- In a tracked machine's gearbox, this piece drives one track and lets go of it for steering.
- Datum: the gearbox's mid-plane, measured outward along a fixed 30 mm axle. The piece turns and slides on two bronze bushes, 34 mm outside and 24 mm long.
- It is driven by a gear with three dogs of 44 degrees on a ring of 44 to 56 mm diameter, from 12 to 20 mm out.
- It drives a gear of module 4 with 51 teeth, from 48 to 76 mm out, at 136 mm centres. They must never leave mesh.
- A fork, 12 mm thick, with jaws for a 44 mm neck, stands from 25.7 to 37.7 mm out. It draws the piece 10 mm outward; a spring of 38 mm outside diameter pushes it back from a washer 106 mm out.
- It must engage while the driving gear turns.
- Torque 233 N·m, both ways. Oil bath.
- 800 a year.

Centres of 136 mm with 51 teeth leave 17 for the pinion. At 233 N·m its teeth carry 6.9 kN, about 200 MPa at the root over the mating gear's 28 mm. That and the knocking of the dogs call for case-hardened 16MnCr5. It is turned, milled for the dogs and hobbed.

The teeth run from 44 to 78 mm. In place they cover the whole mating gear; drawn out 10 mm they still mesh over 22 mm.

Three dogs of 44 degrees stand in gaps of 76, so there are 32 degrees in which to drop in on the move. They overlap their partners by 7.5 mm. 9.3 kN over three faces of 6 x 7.5 mm is 69 MPa. Drawn out, they clear by 2.5 mm.

The fork's groove is 12.6 mm wide and lies between dogs and teeth. Its 44 mm floor leaves 5 mm of wall over the bushes.

CAD program (build123d, mm):

```python
"""Steering pinion."""

import math
from build123d import *

def polar(centre, r, degrees):
    return (centre[0] + r * math.cos(math.radians(degrees)), centre[1] + r * math.sin(math.radians(degrees)))


def heading(a, b):
    return math.degrees(math.atan2(b[1] - a[1], b[0] - a[0]))


def meet(a, ra, b, rb):
    """The point ra from a and rb from b, on the left of the way from a to b."""
    d = math.dist(a, b)
    return polar(a, ra, heading(a, b) + math.degrees(math.acos((ra * ra + d * d - rb * rb) / (2 * ra * d))))


def ring(centre, d, count, start=45):
    return [polar(centre, d / 2, start + 360 * k / count) for k in range(count)]


def centres(a, b):
    """The centre distance of two gears, each (module, teeth)."""
    return a[0] * (a[1] + b[1]) / 2


def meshed(a, a_at, a_turn, b, b_at):
    """How gear b is turned when its teeth lie in the gaps of gear a."""
    line = heading(a_at, b_at)
    return (line + 180 + 180 / b[1] - (a_turn - line) * a[1] / b[1]) % (360 / b[1])


INPUT = (110, 610)
AXLE = (20, 310)
DIRECTION, FORWARD, REVERSER, REVERSE = (3, 24), (3, 38), (3, 20), (3, 33)
LOW_PINION, LOW, HIGH, THIRD_PINION, CENTRAL = (3, 18), (3, 34), (3, 26), (3, 17), (3, 51)
STEER, FINAL, PTO_PINION, PTO_IDLER, PTO_GEAR = (4, 17), (4, 51), (5, 17), (5, 49), (5, 40)
BACKLASH = 0.3
SECOND = polar(INPUT, centres(DIRECTION, FORWARD), -55)
STEERING = polar(AXLE, centres(STEER, FINAL), 28)
THIRD = meet(SECOND, centres(LOW_PINION, LOW), STEERING, centres(THIRD_PINION, CENTRAL))
REVERSING = meet(INPUT, centres(DIRECTION, REVERSER), SECOND, centres(REVERSER, REVERSE))
GROOVE_D = 44
SHIFT_T = 12
SHIFT_PLAY = 0.3
POINT_DEPTH, POINT_START = 1.45, 0.3  # in modules: the V that points the ends of sliding teeth, and how far inside the pitch circle it begins
LOW_X = -102
FINAL_X = 48
STEER_X = 44
FACE, RANGE_FACE, WIDE_FACE, STEER_FACE, FINAL_FACE, CLUSTER_GAP, DOG_H = 20, 16, 24, 34, 28, 21, 8
RANGE_SHIFT = 34
HIGH_X = LOW_X + RANGE_FACE + CLUSTER_GAP + RANGE_SHIFT
HEX = 28
BIG_HEX = 32
HEX_PLAY = 0.2
ADD = Mode.ADD
CUT = Mode.SUBTRACT


def upright(face):
    return face if face.normal_at().Z > 0 else -face


def outline(points, radius=0):
    """A face from its corners, rounded by radius, or by a third number at a corner."""
    corners, runs = [Vector(p[0], p[1]) for p in points], []
    for k, p in enumerate(points):
        r, here = p[2] if len(p) > 2 else radius, corners[k]
        back, on = (corners[k - 1] - here).normalized(), (corners[(k + 1) % len(points)] - here).normalized()
        half = math.radians(back.get_angle(on)) / 2
        reach = r / math.tan(half)
        runs.append((here + back * reach, here + (back + on).normalized() * (r / math.sin(half) - r), here + on * reach) if r else (here,))
    edges = []
    for run, following in zip(runs, runs[1:] + runs[:1]):
        edges += [Edge.make_three_point_arc(*run)] if len(run) > 1 else []
        edges += [Edge.make_line(run[-1], following[0])] if (run[-1] - following[0]).length > 1e-6 else []
    return upright(Face(Wire(edges)))


def disc(d, at=(0, 0)):
    return Face(Wire.make_circle(d / 2, Plane((*at, 0))))


def hexagon(across_flats, turn=0):
    return outline(ring((0, 0), across_flats / math.cos(math.pi / 6), 6, turn))


def gear_face(module, teeth):
    """Involute teeth of 20 degrees, the first on +X."""
    pitch = module * teeth / 2
    base, tip, root = pitch * math.cos(math.radians(20)), pitch + module, pitch - 1.25 * module

    def half(r):
        roll = lambda a: math.tan(a) - a
        return math.degrees((math.pi * module / 2 - BACKLASH / 2) / 2 / pitch + roll(math.radians(20)) - roll(math.acos(min(base / r, 1))))

    blend = root + 0.45 * module  # where the hob's root fillet ends
    radii = [max(base, blend) + (tip - max(base, blend)) * f for f in (0, 0.08, 0.3, 0.62, 1)]
    corner = [(r, half(blend) + math.degrees(out * module / r)) for r, out in ((root, 0.34), (root + 0.12 * module, 0.145), (blend, 0))]
    edges, o = [], (0, 0)
    for turn in (360 * k / teeth for k in range(teeth)):
        up, down = ([polar(o, r, turn + side * half(r)) for r in radii] for side in (-1, 1))
        foot, heel = ([polar(o, r, turn + side * a) for r, a in corner] for side in (-1, 1))
        edges += [Edge.make_three_point_arc(*foot), Edge.make_spline(up), Edge.make_three_point_arc(up[-1], polar(o, tip, turn), down[-1]), Edge.make_spline(down), Edge.make_three_point_arc(*heel)]
        edges += [Edge.make_line(foot[-1], up[0]), Edge.make_line(down[0], heel[-1])] if blend < base else []
        edges.append(Edge.make_three_point_arc(heel[0], polar(o, root, turn + 180 / teeth), polar(o, root, turn + 360 / teeth - corner[0][1])))
    return upright(Face(Wire(edges)))


def pad(face, z0, z1, mode=ADD, plane=Plane.XY, taper=0):
    """Extrudes one face or several from z0 to z1 on a plane."""
    faces = [plane.offset(z0) * f for f in (face if isinstance(face, list) else [face])]
    way = plane.z_dir * (z1 - z0)
    add([Solid.extrude_taper(f if z1 > z0 else -f, way, taper) if taper else Solid.extrude(f, way) for f in faces], mode=mode)


def spin(profile, mode=ADD, plane=Plane.XY):
    """Revolves a profile of (radius, z) about a plane's normal."""
    revolve(plane.location * (Plane.XZ * outline(profile)), Axis(plane.origin, plane.z_dir), mode=mode)


def holes(points, d, z0, z1, plane=Plane.XY):
    pad([disc(d, p) for p in points], z0, z1, CUT, plane)


INPUT_TURN = 0
SECOND_TURN = meshed(DIRECTION, INPUT, INPUT_TURN, FORWARD, SECOND)
THIRD_TURN = meshed(LOW_PINION, SECOND, SECOND_TURN, LOW, THIRD)
REVERSER_TURN = meshed(DIRECTION, INPUT, INPUT_TURN, REVERSER, REVERSING)
REVERSE_TURN = meshed(REVERSER, REVERSING, REVERSER_TURN, REVERSE, SECOND)
HIGH_TURN = meshed(HIGH, SECOND, SECOND_TURN, HIGH, THIRD)
GROOVE_W = SHIFT_T + 2 * SHIFT_PLAY
DOG_X = WIDE_FACE / 2 + 0.5  # the tips of a steering pinion's dogs
STEER_GROOVE = STEER_X - 6 - GROOVE_W
HUB_END = 100  # of a final gear, against its bearing


def tip_d(gear):
    return gear[0] * (gear[1] + 2)


def point_teeth(gear, z, way):
    """A V of 90 degrees through each gap brings the teeth to an edge on the face at z, which looks up (1) or down (-1)."""
    module, teeth = gear
    wide, start = POINT_DEPTH * module + 0.1, module * (teeth / 2 - POINT_START)
    across_gap = Plane((start, 0, z), x_dir=(0, way, 0), z_dir=(1, 0, 0))
    flank = [(0, 0.1 - wide), (wide, 0.1), (0, 0.1)]
    vee_cut = Solid.extrude(across_gap * outline([*flank[:2], (-wide, 0.1)]), (2 * module, 0, 0))
    run_out = Solid.revolve(across_gap * outline(flank), 180, Axis((start, 0, 0), (0, 0, way)))
    cutter = vee_cut + run_out
    add([Rot(0, 0, 360 * (k + 0.5) / teeth) * cutter for k in range(teeth)], mode=CUT)


def gear_piece(blank, teeth, hexed=0, clock=0, lightened=0, pointed=()):
    """blank: the turned profile; teeth: (gear, z0, z1) for each row; hexed: the shaft's size; lightened: the circle of six 40 mm holes; pointed: (gear, z, way) for each entering face."""
    with BuildPart() as part:
        spin(blank)
        for gear, z0, z1 in teeth:
            pad(disc(tip_d(gear) + 2).cut(gear_face(*gear)).faces(), z0, z1, CUT)
        for end in pointed:
            point_teeth(*end)
        if hexed:
            pad(hexagon(hexed + HEX_PLAY, clock), -100, 100, CUT)
        if lightened:
            holes(ring((0, 0), lightened, 6, 30), 40, -100, 100)
    return part.part


def blank(z, *steps, bore):
    points = [(bore / 2, z)]
    for d, end in steps:
        points += [(d / 2, z), (d / 2, end)]
        z = end
    return [*points, (bore / 2, z)]


DOG_RING, DOG_GAP = (44, 56), 76  # three dogs of 44 degrees in gaps of 76 drop in while the gear turns
IDLER_HUB, TAKE_OFF_HUB, CLUSTER_W = (-6, 32), (-3, 52), 2 * RANGE_FACE + CLUSTER_GAP
GEARS = {  # name: blank, rows of teeth, and the rest
    "Direction pinion": (blank(-GROOVE_W - 6, (54, -GROOVE_W), (GROOVE_D, 0), (tip_d(DIRECTION), FACE), bore=BIG_HEX), [(DIRECTION, 0, FACE)],
                         dict(hexed=BIG_HEX, pointed=[(DIRECTION, 0, -1), (DIRECTION, FACE, 1)])),
    "Forward gear": (blank(0, (tip_d(FORWARD), FACE), bore=HEX), [(FORWARD, 0, FACE)], dict(hexed=HEX, pointed=[(FORWARD, 0, -1)])),
    "Reverse gear": (blank(0, (tip_d(REVERSE), FACE), bore=HEX), [(REVERSE, 0, FACE)], dict(hexed=HEX, clock=SECOND_TURN - REVERSE_TURN)),
    "Reverse idler": (blank(0, (tip_d(REVERSER), FACE), bore=24), [(REVERSER, 0, FACE)], dict(pointed=[(REVERSER, FACE, 1)])),
    "Range cluster": (blank(0, (tip_d(LOW_PINION), RANGE_FACE), (GROOVE_D, RANGE_FACE + CLUSTER_GAP), (tip_d(HIGH), CLUSTER_W), bore=HEX),
                      [(LOW_PINION, 0, RANGE_FACE), (HIGH, RANGE_FACE + CLUSTER_GAP, CLUSTER_W)], dict(hexed=HEX, pointed=[(LOW_PINION, 0, -1), (HIGH, CLUSTER_W, 1)])),
    "Low gear": (blank(0, (tip_d(LOW), RANGE_FACE), bore=HEX), [(LOW, 0, RANGE_FACE)], dict(hexed=HEX, pointed=[(LOW, RANGE_FACE, 1)])),
    "High gear": (blank(0, (tip_d(HIGH), RANGE_FACE), (42, -DOG_X - HIGH_X), bore=HEX), [(HIGH, 0, RANGE_FACE)], dict(hexed=HEX, clock=THIRD_TURN - HIGH_TURN, pointed=[(HIGH, 0, -1)])),
    "Third pinion": (blank(-DOG_X, (tip_d(THIRD_PINION), DOG_X), bore=HEX), [(THIRD_PINION, -DOG_X, DOG_X)], dict(hexed=HEX)),
    "Central gear": (blank(-WIDE_FACE / 2 - DOG_H, (DOG_RING[1], -WIDE_FACE / 2), (tip_d(CENTRAL), WIDE_FACE / 2), (DOG_RING[1], WIDE_FACE / 2 + DOG_H), bore=34), [(CENTRAL, -WIDE_FACE / 2, WIDE_FACE / 2)], {}),
    "Steering pinion": (blank(DOG_X, (DOG_RING[1], STEER_GROOVE), (GROOVE_D, STEER_GROOVE + GROOVE_W), (DOG_RING[1], STEER_X), (tip_d(STEER), STEER_X + STEER_FACE), bore=34), [(STEER, STEER_X, STEER_X + STEER_FACE)], {}),
    "Final gear": (blank(0, (tip_d(FINAL), FINAL_FACE), (64, HUB_END - FINAL_X - 2), (51, HUB_END - FINAL_X), bore=38), [(FINAL, 0, FINAL_FACE)], dict(lightened=130)),
    "Take-off pinion": (blank(0, (tip_d(PTO_PINION), WIDE_FACE), (GROOVE_D, WIDE_FACE + GROOVE_W), (54, WIDE_FACE + GROOVE_W + 6), bore=BIG_HEX), [(PTO_PINION, 0, WIDE_FACE)],
                        dict(hexed=BIG_HEX, pointed=[(PTO_PINION, 0, -1)])),
    "Take-off idler": (blank(IDLER_HUB[0], (80, 0), (tip_d(PTO_IDLER), WIDE_FACE), (80, IDLER_HUB[1]), bore=56), [(PTO_IDLER, 0, WIDE_FACE)], dict(lightened=156, pointed=[(PTO_IDLER, WIDE_FACE, 1)])),
    "Take-off gear": (blank(TAKE_OFF_HUB[0], (41, 0), (tip_d(PTO_GEAR), WIDE_FACE), (60, TAKE_OFF_HUB[1]), bore=35), [(PTO_GEAR, 0, WIDE_FACE)], dict(lightened=120)),
}


def gear(name):
    profile, teeth, rest = GEARS[name]
    return gear_piece(profile, teeth, **rest)


def dogs(z0, z1):
    """Leaves three dogs, the first on +X, of the ring between two heights."""
    holes([(0, 0)], DOG_RING[0], z0, z1)
    for a in (60, 180, 300):
        pad(outline([(0, 0), polar((0, 0), 40, a - DOG_GAP / 2), polar((0, 0), 40, a + DOG_GAP / 2)]), z0, z1, CUT)


with BuildPart() as part:
    add(gear("Steering pinion"))
    dogs(DOG_X, DOG_X + DOG_H)

result = part.part
```
